A robotic mower's frame has one lengthwise member on each side, which joins the front casters to the rear drive wheels. Distances run rearward from its front end.

- Two cross members, 25 mm square, butt against its inner face, centred at 12.5 and 428.5 mm, flush above and below.
- A 5 mm motor plate lies on its outer face from 369.5 to 575.5 mm; a 5 mm caster plate lies under it as far as 61 mm.
- M5 screws enter from above: cable clips at 93.5, 213.5 and 343.5 mm, an electronics box at 498.5, 553.5 and 608.5 mm. There is no access from below once the frame is built.
- Load: 140 N midway between supports 500 mm apart.
- Outdoors, wet grass; low mass matters.
- 2,400 a year.

The plates and cross members need flat faces to be welded to, and the load is small, so I take stock square tube: 6063-T6, 25 × 25 × 2 mm, the same height as the cross members. It is only sawn and drilled, with no tool to pay for.

The length is 643.5 mm, which leaves 35 mm behind the last box screw.

A 2 mm wall holds barely two and a half turns of an M5 thread, and nobody can reach a nut inside. Six 7 mm holes in the top wall therefore take blind rivet nuts. The bottom wall stays whole.

In the middle the bending moment is 140 × 500 / 4 = 17,500 N mm. A section with a hole in its top wall has a modulus of about 1,060 mm³, so the stress is about 17 MPa. That leaves ample room even where welding softens the alloy.

CAD program (CadQuery, mm):

```python
"""Side rail. The origin is the middle of the tube, with x rearward; the y values below run rearward from the drive wheels' axle."""

import cadquery as cq

MOUNTS = [(107, -501, 234.5), (198, -85, 258)]  # screws of the mower's shell, above the cross members: x, y, height
TUBE = 25
TUBE_WALL = 2
RAIL_END = 130
FRONT_Y = MOUNTS[0][1]
RAIL_START = FRONT_Y - TUBE / 2
RIVET_NUTS = {5: (7, 10, 1, 12), 6: (9, 13, 1.5, 14)}  # hole, head, head height, depth
CLIP_Y = (-170, -300, -420)
BOX_SCREW_Y = (-15, 40, 95)  # these hold the box on the rails, and the lid's short sides down on the seal

RAIL_MID = (RAIL_START + RAIL_END) / 2
RAIL_HOLES = [(y - RAIL_MID, 0) for y in (*CLIP_Y, *BOX_SCREW_Y)]
length = RAIL_END - RAIL_START

holes = cq.Workplane("XY").pushPoints(RAIL_HOLES).circle(RIVET_NUTS[5][0] / 2).extrude(TUBE)

result = (
    cq.Workplane("YZ")
    .rect(TUBE, TUBE)
    .rect(TUBE - 2 * TUBE_WALL, TUBE - 2 * TUBE_WALL)
    .extrude(length / 2, both=True)
    .cut(holes)
)
```
